This is the foot of a table-top robot arm. It bolts to a counter and carries the first joint. Datum: counter z = 0, angles about the joint's axis.

- Counter: four M6 screws on Ø110 at 45°, 135° and so on, driven from above. Stay within Ø150.
- Joint flange: Ø83 h6, end at z 88.5. Sixteen M3 radial threads at z 92.4, every 22.5° from 11.25°. Two slots for Ø3 dowels in its end, at radius 38.8, 90° and 225°. The joint's housing, above z 97.5, turns; the flange stands still.
- A 9 mm band covers that seam, on a Ø90.6 seat.
- Supply socket: M16 × 1.5, hexagon 18 mm, at 90°, z 16.5.
- Bottom cover: Ø100 × 3, three M3 on Ø90 from 0°, with a 1 mm sealing cord on Ø97.
- Inside: an M4 earth screw and an M2.5 cable clip, reached from below.

Tipping moment up to 107 N m; IP54; 600 a year.

The hollow must be wide for wiring but narrow at both mouths: Ø113 inside, Ø82 below and Ø71 above. A steel core could not come out, so the base is gravity die cast in A356 round a sand core and milled where it mates.

The foot is Ø129. Each screw clamps 12 mm of metal. The arm tips it in every direction; over a corner of the bolt pattern one bolt takes the most, about 107 / 0.11 = 970 N, which is little for M6. The heads sit in Ø13.5 scallops, open upward for the key, with 4 to 5 mm of wall behind them. The lower lip of each scallop is cut back at z 27.5, where it would thin to a feather edge.

At the top, a Ø83 collar takes the flange, with countersunk holes for the radial screws. The ledge behind it holds the pressed dowels.

Below, a 4.8 mm rim carries the cover's threads and the cord's groove. A Ø22 spot face seats the socket. Two posts hang inside for the earth screw and the clip.

CAD program (CadQuery, mm):

```python
"""Base."""

from math import cos, radians, sin

import cadquery as cq

SHOULDER_HEIGHT = 150.5
SHOULDER_R, SHOULDER_OUTPUT = 46.5, 53
SCREW, BAND, SPIGOT, SEAM_SCREWS, SEAM_Z = 3, 9, 41.5, 16, -5.1
LEAD = 0.4
TURNING_GAP = 0.7
BAND_WALL = 1.2
DOWEL = 3
DOWEL_HOLE = 4.8
DOWEL_INSET = 2.7
DOWEL_ANGLES = [90, 225]
DOWEL_TIGHT = 0.02
EDGE_BREAK = 0.4  # on cut rims that a hand meets
GROOVE_WIDTH = 1.6
GROOVE_DEPTH = 0.8
WALL = 4
COLLAR_EDGE = 0.7
LEDGE, LEDGE_DEPTH = 6, 7  # behind each collar, for the dowels
FOOT, FOOT_HEIGHT, FOOT_CIRCLE, FOOT_ANGLES, FOOT_SEAT, SCALLOP = 64.5, 18, 55, [45, 135, 225, 315], 12, 13.5
LIP_CIRCLE, LIP_CUTTER, LIP_Z, FOOT_DRAFT = 59, 9.525, 27.5, 0.4  # the lower lip of each scallop is blunted
BASE_FLARE = [(62.6, 28), (56.4, 46), (50, 63), (47.2, 78)]
BASE_ROOM = [(56.5, 22), (49, 46), (43, 63), (40, 78)]
BASE_MOUTH = 41
BASE_RIM = 8
COVER = 50
COVER_RECESS = 3.2
COVER_CIRCLE = 45
COVER_SEAL = 48.5
COVER_BORE = COVER + 0.2
SOCKET_Z, SOCKET_FACE, POST_AT, EARTH_Z, CLIP_Z = 16.5, 62.3, 37, 50, 60  # socket and earth screw at 90°, clip at 180°
BASE_SEAM = SHOULDER_HEIGHT - SHOULDER_OUTPUT
NECK = BASE_SEAM - BAND
PITCH = {2.5: 0.45, 3: 0.5, 4: 0.7, 16: 1.5}
CLEAR = {3: 3.4, 6: 6.6}
SUNK, UNREAMED = 0.2, 0.6  # a countersunk head below a round face; what a reamer leaves of a blind hole


def polar(r, angle, z=0):
    return (r * cos(radians(angle)), r * sin(radians(angle)), z)


def turned(points):
    """A solid of revolution about Z from an outline of (r, z)."""
    return cq.Workplane("XZ").polyline(points).close().revolve(360, (0, 0, 0), (0, 1, 0))


def pillars(r, angles, d, z, height):
    """Upright cylinders on a circle."""
    return (
        cq.Workplane("XY", origin=(0, 0, z))
        .pushPoints([polar(r, a) for a in angles])
        .circle(d / 2)
        .extrude(height)
    )


def facing(r, angles, z, way=1):
    """Mouths of holes on a bolt circle, in a face that looks up or down."""
    return [cq.Location(cq.Plane(polar(r, a, z), polar(1, a), (0, 0, way))) for a in angles]


def radial(r, angles, z):
    return [cq.Location(cq.Plane(polar(r, a, z), (0, 0, 1), polar(1, a))) for a in angles]


def drilled(d, depth, sink=0):
    r = d / 2
    mouth = [(sink / 2 + 1, 1), (r, r - sink / 2)] if sink else [(r, 1)]
    return turned([(0, 1), *mouth, (r, -depth), (0, -depth - 0.3 * d)])


def tapped(d, depth):
    drill = d - PITCH[d]
    end = depth + 2 * PITCH[d]
    return turned([(0, 1), (d / 2, 1), (d / 2, -depth), (drill / 2, -depth), (drill / 2, -end), (0, -end - 0.3 * drill)])


def reamed(d, depth):
    r = d / 2
    return turned([(0, 1), (r, 1), (r, UNREAMED - depth), (r - 0.1, UNREAMED - depth), (r - 0.1, -depth),
                   (0, -depth - 0.3 * d)])


def rim_chamfer(r, z, way=1):
    """What a chamfer takes off a face that looks up or down, from the radius r outward."""
    return turned([(r - 0.2, z + 0.2 * way), (r + 1.2, z + 0.2 * way), (r + 1.2, z - 1.2 * way)])


def base_skin():
    return (
        cq.Workplane("XZ")
        .moveTo(0, 0)
        .lineTo(FOOT, 0)
        .lineTo(FOOT - FOOT_DRAFT, FOOT_HEIGHT)
        .spline([*BASE_FLARE, (SHOULDER_R, NECK)], tangents=[(-0.03, 1), (-0.03, 1)], includeCurrent=True)
        .lineTo(0, NECK)
        .close()
        .revolve(360, (0, 0, 0), (0, 1, 0))
    )


def base_room():
    mouth = SPIGOT - LEDGE
    wide = BASE_ROOM[0][0]
    room = turned([(0, -4), (BASE_MOUTH, -4), (BASE_MOUTH, BASE_RIM), (wide - 1.2, BASE_RIM), (wide, BASE_RIM + 1.2),
                   *BASE_ROOM, (mouth, NECK - LEDGE_DEPTH), (mouth, BASE_SEAM + 3), (0, BASE_SEAM + 3)])
    # walls behind the scallops
    room = room.cut(pillars(FOOT_CIRCLE - 1, FOOT_ANGLES, SCALLOP + 2 * WALL, BASE_RIM - 1, 70))
    for angle, z in ((90, EARTH_Z), (180, CLIP_Z)):  # posts for the earth screw and the cable's clip
        room = room.cut(pillars(POST_AT, [angle], 9, z, NECK - 3 - z))
    return room


COVER_ANGLES = [0, 120, 240]


def base_holes():
    """Radial screws under the band draw the thin collar down on the spigot; two dowels in the ledge take the torque."""
    seam_angles = [360 / SEAM_SCREWS * (k + 0.5) for k in range(SEAM_SCREWS)]
    return [
        (drilled(CLEAR[6], FOOT_SEAT + 1), facing(FOOT_CIRCLE, FOOT_ANGLES, 0, -1)),
        (tapped(3, 6), facing(COVER_CIRCLE, COVER_ANGLES, COVER_RECESS, -1)),
        (tapped(4, 9), facing(POST_AT, [90], EARTH_Z, -1)),
        (tapped(2.5, 6), facing(POST_AT, [180], CLIP_Z, -1)),
        (tapped(16, 11), radial(SOCKET_FACE, [90], SOCKET_Z)),
        (drilled(CLEAR[SCREW], SHOULDER_R - SPIGOT, sink=2.24 * SCREW + 2 * SUNK),
         radial(SHOULDER_R - BAND_WALL, seam_angles, BASE_SEAM + SEAM_Z)),
        (reamed(DOWEL - DOWEL_TIGHT, DOWEL_HOLE), facing(SPIGOT - DOWEL_INSET, DOWEL_ANGLES, NECK)),
    ]


collar_r, collar_top = SHOULDER_R - BAND_WALL, BASE_SEAM - TURNING_GAP
collar = turned([(SPIGOT, NECK), (collar_r, NECK), (collar_r, collar_top), (SPIGOT + LEAD, collar_top),
                 (SPIGOT, collar_top - LEAD)])

part = (
    base_skin()
    .union(collar)
    .cut(rim_chamfer(SHOULDER_R - COLLAR_EDGE, NECK))  # the bright chamfer beside the band
    .cut(base_room())
    .cut(rim_chamfer(FOOT - EDGE_BREAK, 0, -1))
)

# recess with a lead-in for the cover
part = part.cut(turned([(0, 0), (COVER_BORE + LEAD, 0), (COVER_BORE, LEAD), (COVER_BORE, COVER_RECESS), (0, COVER_RECESS)]))
part = part.cut(
    cq.Workplane("XY", origin=(0, 0, COVER_RECESS))
    .circle(COVER_SEAL + GROOVE_WIDTH / 2)
    .circle(COVER_SEAL - GROOVE_WIDTH / 2)
    .extrude(GROOVE_DEPTH)
)

# scallops over the bolts
part = part.cut(pillars(FOOT_CIRCLE, FOOT_ANGLES, SCALLOP, FOOT_SEAT, 70))
part = part.cut(pillars(LIP_CIRCLE, FOOT_ANGLES, LIP_CUTTER, LIP_Z, 30))

# spot face of the socket
part = part.cut(cq.Workplane("XZ", origin=(0, SOCKET_FACE, SOCKET_Z)).circle(11).extrude(-5))

for tool, places in base_holes():
    for place in places:
        part = part.cut(cq.Workplane(obj=tool.val().moved(place)))

result = part
```
